In a rescue drone's hull this is the wall between the open jacket bay and the dry stern. It also holds the end of the bay's roof. Yearly need: 20.

Datum: x from the middle, y aft, z up from the floor.

- Wall face at y = 153. The hull skin's inside is 142 wide there, with its belly at z = 98.
- The bay's roof is a 1 mm channel, 140.6 wide outside, floor at z = 174 to 175, sides up to 217. It brings 350 N in a hard landing. Panel nuts of 7.9 sit inside it at y = 143, z = 197. A tongue of the roof's floor, 102 wide, runs on through the wall to y = 158.
- Through the wall pass rails and cable ducts within x = ±51.2, batteries with their straps within x = ±41 up to z = 250, and their leads within x = ±46.5 up to z = 228.
- An electronics deck, 43 wide with sides 15 high, rests at z = 253.5 under rubber pads 3 thick. It slides in from the tail with its units on, which are up to 38 wide and reach z = 274.5 with their leads.
- Aft of the wall, a 2 mm cross plate and the feet of side brackets, all from z = 152 to 228, must be located, and a 22 mm tube crosses at y = 169, z = 119.
- Two M3 screws pass at x = ±38, z = 157.

One piece has to be wall, glue rim, deck support and locating jig, and only twenty are made. So it is printed solid in ASA, on its rim, with supports under the wall; the bay's side then comes out clean.

The wall is 3 thick. A rim 2.5 thick and 9 long follows the skin with 0.2 for glue. Two angle flanges reach 10 forward into the roof channel's corners. Each gives about 350 mm² of side lap, so 350 N shared by two makes 0.5 MPa of shear in the glue. They have a 0.6 lead-in and a notch round each panel nut.

The window is stepped: 102.6 wide for rails and ducts, 88 for the batteries, then two ledges for the deck with pad seats above. Pairs of lugs set the side brackets' height with 0.15 play. The lower rim is cut away round the cross tube.

The part in FreeCAD (millimetres):

```python
"""Rear frame."""

import math
import FreeCAD as App
import Part
from FreeCAD import Vector

WALL = 2
BOND = 0.2
LEAN = 1.5
SPINE_HALF = 26
BAY_REAR = 153
HULL = [  # y, half width, keel, widest line, back, spine above the back, fullness above and below
    (-308, 6, 220, 226, 232, 0, 2, 2), (-306, 21, 207, 224, 241, 0, 2.2, 2.2), (-300, 37, 193, 220, 250, 0, 2.5, 2.5),
    (-283, 53, 168, 211, 260, 0, 2.6, 2.8), (-255, 64, 141, 206, 267, 0, 2.6, 2.9), (-220, 70, 119, 206, 275, 0, 2.6, 3.6),
    (-170, 72, 102, 206, 283, 0, 2.5, 5.5), (-124, 73, 96, 206, 287, 2, 2.5, 6), (-30, 73, 96, 206, 286, 9, 2.5, 6),
    (80, 73, 96, 206, 276, 20, 2.6, 6), (153, 73, 96, 206, 267, 28, 2.8, 6), (185, 70, 98, 206, 264, 30, 3, 5),
    (215, 63, 102, 206, 262, 31, 3.4, 2.8), (242, 57, 106, 206, 261, 31, 3.8, 2.2), (262, 52, 109, 206, 260, 31, 3.8, 2.1)]
SEAM = 21  # the point of each ring where the hull's seam runs, which a deck pad covers inside the rim
PLATE = 3
RIM = 2.5
RIM_LENGTH = 9
CHEEK_X = 52
CHEEK_T = 3
CHEEK_FOOT = (152, 228)
LUG_W = 3
LUG_PLAY = 0.15
KEEL_Z = 174
KEEL_T = 1
KEEL_HALF = 70.3
KEEL_TOP = 217
KEEL_LAP, LAP_PLAY, LAP_LEAD_IN, NUT_NOTCH = 10, 0.3, 0.6, 9  # each corner of the keel laps on a flange of its frame, which is notched round the panel's nut
BEND_R = 1.5
RAIL_X = 39
RAIL_W = 12
RAIL_Z = KEEL_Z + KEEL_T
WAY_TOP = 251
DECK_Z = 253.5
DECK_T = 1
DECK_HALF = 21.5
DECK_FLANGE, DECK_LEDGE, DECK_PAD, DECK_SQUEEZE = 15, 17, (5, 7, 3), 0.5  # the flanges are higher at the rear frame, so that the front end passes under its pads
CHUTE_SCREW_X = 38
CHUTE_SCREW_Z = 157
PANEL_SCREW_Z = 197
PANEL_SCREW_Y = 143
LEG_Y = 169
LEG_Z = 119
CROSS_D = 22
X = Vector(1, 0, 0)
Y = Vector(0, 1, 0)


def block(x0, x1, y0, y1, z0, z1):
    return Part.makeBox(abs(x1 - x0), abs(y1 - y0), abs(z1 - z0), Vector(min(x0, x1), min(y0, y1), min(z0, z1)))


def polar(r, angle):
    return r * math.cos(math.radians(angle)), r * math.sin(math.radians(angle))


def rounded(corners, y):
    """A flat face across the hull at y, through corners (x, z, radius)."""
    points, ends, edges = [Vector(x, y, z) for x, z, _ in corners], [], []
    for k, (p, (_, _, r)) in enumerate(zip(points, corners)):
        back = (points[k - 1] - p).normalize()
        on = (points[(k + 1) % len(points)] - p).normalize()
        half = back.getAngle(on) / 2
        middle = p + (back + on).normalize() * (r / math.sin(half) - r)
        ends.append((p + back * (r / math.tan(half)), middle, p + on * (r / math.tan(half))))
    for k, (start, middle, stop) in enumerate(ends):
        if corners[k][2]:
            edges.append(Part.Arc(start, middle, stop).toShape())
        following = ends[(k + 1) % len(ends)][0]
        if (following - stop).Length > 1e-6:
            edges.append(Part.LineSegment(stop, following).toShape())
    return Part.Face(Part.Wire(edges))


def both_sides(corners):
    return corners + [(-x, z, r) for x, z, r in corners[::-1]]


def running(steps):
    """The distance run before each step and after the last."""
    run = [0]
    for step in steps:
        run.append(run[-1] + step)
    return run


def passed(run, s):
    """How many of the marks in run lie at or before s."""
    return sum(1 for mark in run if mark <= s)


def evened(rows, count):
    """Rows at even steps, on curves through the given ones that never overshoot them."""
    steps = [math.hypot(b[0] - a[0], max(abs(v - u) for u, v in zip(a[1:5], b[1:5]))) for a, b in zip(rows, rows[1:])]
    rates = [[(v - u) / h for u, v in zip(a, b)] for a, b, h in zip(rows, rows[1:], steps)]
    slopes = [rates[0], *([2 * p * q / (p + q) if p * q > 0 else 0 for p, q in zip(a, b)] for a, b in zip(rates, rates[1:])), rates[-1]]
    run, out = running(steps), []
    for i in range(count):
        s = i * run[-1] / (count - 1)
        k = min(passed(run, s), len(steps)) - 1
        t, h = (s - run[k]) / steps[k], steps[k]
        out.append([(1 + 2 * t) * (1 - t) ** 2 * a + t * (1 - t) ** 2 * h * p + t * t * (3 - 2 * t) * b + t * t * (t - 1) * h * q
                    for a, b, p, q in zip(rows[k], rows[k + 1], slopes[k], slopes[k + 1])])
    return out


def station(y, half, keel, widest, back, spine, n_up, n_down):
    """Points round one cross-section, from the keel; both halves lean in by the mould's draft."""
    quarters = []
    for high, n, count in ((keel - widest, n_down, 10), (back - widest, n_up, 15)):
        fine = []
        for k in range(201):
            c, s = polar(1, k * 0.45)
            r = (abs(c) ** n + s ** n) ** (-1 / n)
            x = (half - math.tan(math.radians(LEAN)) * abs(high) * r * s) * r * c
            fine.append(Vector(x, y, widest + high * r * s + (high > 0) * spine * s / (1 + (x / SPINE_HALF) ** 6)))
        run = running([(b - a).Length for a, b in zip(fine, fine[1:])])
        spots = [(passed(run, run[-1] * k / count) - 1, run[-1] * k / count) for k in range(count)]
        quarters.append([fine[i] + (fine[i + 1] - fine[i]) * ((s - run[i]) / (run[i + 1] - run[i])) for i, s in spots] + [fine[-1]])
    port = quarters[0][::-1] + quarters[1][1:]
    return port + [Vector(-p.x, p.y, p.z) for p in port[-2:0:-1]]


def hoop(points):
    curve = Part.BSplineCurve()
    curve.interpolate(Points=points, PeriodicFlag=True, Parameters=[float(k) for k in range(len(points) + 1)])
    curve.setOrigin(SEAM + 1)
    return Part.Wire([curve.toShape()])


def inward(net, depth):
    """A net of rings, moved square to its own surface."""
    return [[p - (net[min(i + 1, len(net) - 1)][k] - net[max(i - 1, 0)][k]).cross(ring[(k + 1) % len(ring)] - ring[k - 1]).normalize() * depth
             for k, p in enumerate(ring)] for i, ring in enumerate(net)]


stations = [station(*row) for row in evened(HULL, 32)]


def fuselage(inset=0):
    """The body without its arm stubs, so far inside the outer surface."""
    net = inward(stations, inset)
    nose, tail = [p + Y * inset for p in stations[0]], [Vector(p.x, HULL[-1][0] + inset, p.z) for p in net[-1]]
    return Part.makeLoft([hoop(ring) for ring in (nose, *net[1:-1], tail)], True, False, False, 8)


RAIL_SIDE, DECK_PAD_X = RAIL_X + RAIL_W + 0.3, DECK_HALF - DECK_T / 2 + 1.3


def keel_flange():
    """The port one of a frame's two angles, which reach into the end of the bay's roof, here called the keel."""
    x, z = KEEL_HALF - KEEL_T - LAP_PLAY, RAIL_Z + LAP_PLAY
    profile = rounded([(RAIL_SIDE, z, 0), (x, z, BEND_R - LAP_PLAY), (x, KEEL_TOP, 0), (x - RIM, KEEL_TOP, 0), (x - RIM, z + RIM, BEND_R), (RAIL_SIDE, z + RIM, 0)], BAY_REAR)
    angle = profile.extrude(Y * -KEEL_LAP)
    tip = [e for e in angle.Edges if e.CenterOfMass.y < BAY_REAR - KEEL_LAP + 0.01]
    angle = angle.makeChamfer(LAP_LEAD_IN, tip)
    return angle.cut(Part.makeCylinder(NUT_NOTCH / 2, 2 * RIM, Vector(KEEL_HALF, PANEL_SCREW_Y, PANEL_SCREW_Z), X * -1))


wall, seat = BAY_REAR, DECK_Z + DECK_FLANGE - DECK_SQUEEZE + DECK_PAD[2]
pad_in, pad_out = DECK_PAD_X - DECK_PAD[0] / 2, DECK_PAD_X + DECK_PAD[0] / 2
window = [(RAIL_SIDE, KEEL_Z - BOND, 0), (RAIL_SIDE, 230, 4), (44, 238, 4), (44, WAY_TOP, 4), (DECK_LEDGE, WAY_TOP, 0), (DECK_LEDGE, DECK_Z, 0), (DECK_HALF + 0.2, DECK_Z, 0),
          (DECK_HALF + 0.2, DECK_Z + 8, 0), (pad_out + 0.5, DECK_Z + 10, 0), (pad_out + 0.5, seat, 0), (pad_in, seat, 0), (pad_in, 275, 2)]

# the room inside the rim, less the deck's pads and the cheeks' lugs
room_end = wall + RIM_LENGTH + 5
room = fuselage(WALL + BOND + RIM).common(block(-90, 90, wall + PLATE, room_end, 80, 310))
for side in (1, -1):
    room = room.cut(block(side * pad_in, side * (pad_out + 8), wall, room_end + 1, seat, 311))
    for z, up in zip(CHEEK_FOOT, (-1, 1)):
        room = room.cut(block(side * (CHEEK_X + CHEEK_T + LUG_PLAY), side * 80, wall, room_end + 1, z + up * LUG_PLAY, z + up * (LUG_PLAY + LUG_W)))

part = block(-80, 80, wall, wall + RIM_LENGTH, 80, 310).common(fuselage(WALL + BOND))
part = part.cut(room)
part = part.cut(rounded(both_sides(window), wall - 1).extrude(Y * (RIM_LENGTH + 2)))

flange = keel_flange()
part = part.fuse([flange, flange.mirror(Vector(0, 0, 0), X)])

# screws of the chute, and the legs' cross tube
for x in (CHUTE_SCREW_X, -CHUTE_SCREW_X):
    part = part.cut(Part.makeCylinder(3.4 / 2, PLATE, Vector(x, wall, CHUTE_SCREW_Z), Y))
part = part.cut(Part.makeCylinder((CROSS_D + 0.6) / 2, 150, Vector(-75, LEG_Y, LEG_Z), X))

result = part.removeSplitter()
Part.show(result)
```
